When a robot's elbow overruns, this part meets a rib and stops it. It sits in a blind socket of 10 mm H7, 15.8 mm deep, in an aluminium casting, with a 14.6 mm spot face as the datum. It carries a soft buffer, 14 mm across and 7 mm long. The rib bears on the band from 3.5 mm above the spot face outward, and a wall passes at 9.6 mm. The drive can press with 54 N m at a radius of 53 mm, again and again, without harm. A runaway brings 15 J; the part must then yield at about 6 kN, since the socket gives way at 7 kN, and be replaceable. Coolant and oil splash it. Plan for 3,000 a year.

This is a fuse as much as a stop, so its core is sized to fold. The drive presses with 54 / 0.053 = 1.0 kN. The rib's contact is centred 4.75 mm above the collar, which gives 180 MPa in a 6.5 mm core, safe for 42CrMo4. At 6 kN the core needs about 620 MPa across its whole section. The steel is tempered to yield at about that, softer than usual for so thin a bar, so it folds there, before the socket. Folding by 2.5 mm at 6 kN takes the 15 J, provided that the links leave it that much room.

Below is a 10 mm shank, 15.5 mm long, pressed in with 0.04 mm of interference. A collar of 14 x 1 mm stops it on the spot face and backs the buffer. The core ends 8 mm up, 1.6 mm short of the passing wall.

An M3 thread in the end is meant for a puller, because the socket is blind, but it is too weak for that. The press fit holds with about 5 kN (90 MPa on 470 mm2, at a friction of 0.12), and an M3 screw of class 8.8 yields at 3.2 kN. After an overrun the thread also stands askew. To replace the stud, take the elbow out from beside the passing wall, cut the folded core off at the collar, tap the shank M6, 10 mm deep, and draw it by that: an M6 screw of class 8.8 bears 12.9 kN. The M3 thread stays in the outer half, away from the core's root. The stud is turned from bar and painted.

The model, in FreeCAD:

```python
"""Elbow stud."""

import math
import FreeCAD as App
import Part
from FreeCAD import Vector


def slope(degrees):
    return math.tan(math.radians(degrees))


LEAD_IN = 0.5
PRESS = 0.04  # interference, on the shaft
PITCH = {3: 0.5}  # ISO metric
STUD, STUD_COLLAR = (14, 8), 1  # over its polyurethane buffer; the collar's height
CORE, PULLER, SHANK, LENGTH = 6.5, 3, 10, 15.5


def spun(profile):
    """A profile of (radius, z) revolved about the z axis."""
    points = [Vector(r, 0, z) for r, z in profile]
    face = Part.Face(Part.makePolygon(points + points[:1]))
    return face.revolve(Vector(0, 0, 0), Vector(0, 0, 1), 360)


def tap_drill(m, depth):
    """Diameter and full depth of the hole before it is tapped."""
    return round(m - PITCH[m], 2), depth + 2 * PITCH[m]


def tapped_hole(m, top, depth):
    core, full_depth = tap_drill(m, depth)
    return spun([
        (0, top + 0.6),
        (m / 2, top + 0.6),
        (m / 2, top - depth),
        (core / 2, top - depth),
        (core / 2, top - full_depth),
        (0, top - full_depth - core / 2 * slope(31)),
    ])


def chamfered(corners):
    """A closed profile of (radius, z); a corner with a third number is broken by that much."""
    profile = []
    for k, (r, z, *size) in enumerate(corners):
        if not size:
            profile.append((r, z))
            continue
        for other in (corners[k - 1], corners[(k + 1) % len(corners)]):
            share = size[0] / math.dist((r, z), other[:2])
            profile.append((r + share * (other[0] - r), z + share * (other[1] - z)))
    return profile


def stud_profile():
    """The core above z = 0, on its collar; below, the pressed shank. This stud has no tip, so its shank is straight."""
    shank, core = (SHANK + PRESS) / 2, CORE / 2
    return chamfered([
        (0, -LENGTH),
        (shank, -LENGTH, LEAD_IN),
        (shank, 0),
        (STUD[0] / 2, 0),
        (STUD[0] / 2, STUD_COLLAR, 0.2),
        (core, STUD_COLLAR, 0.3),
        (core, STUD[1], LEAD_IN),
        (0, STUD[1]),
    ])


piece = spun(stud_profile())
puller_thread = tapped_hole(PULLER, STUD[1], PULLER)

result = piece.cut(puller_thread)
Part.show(result)
```
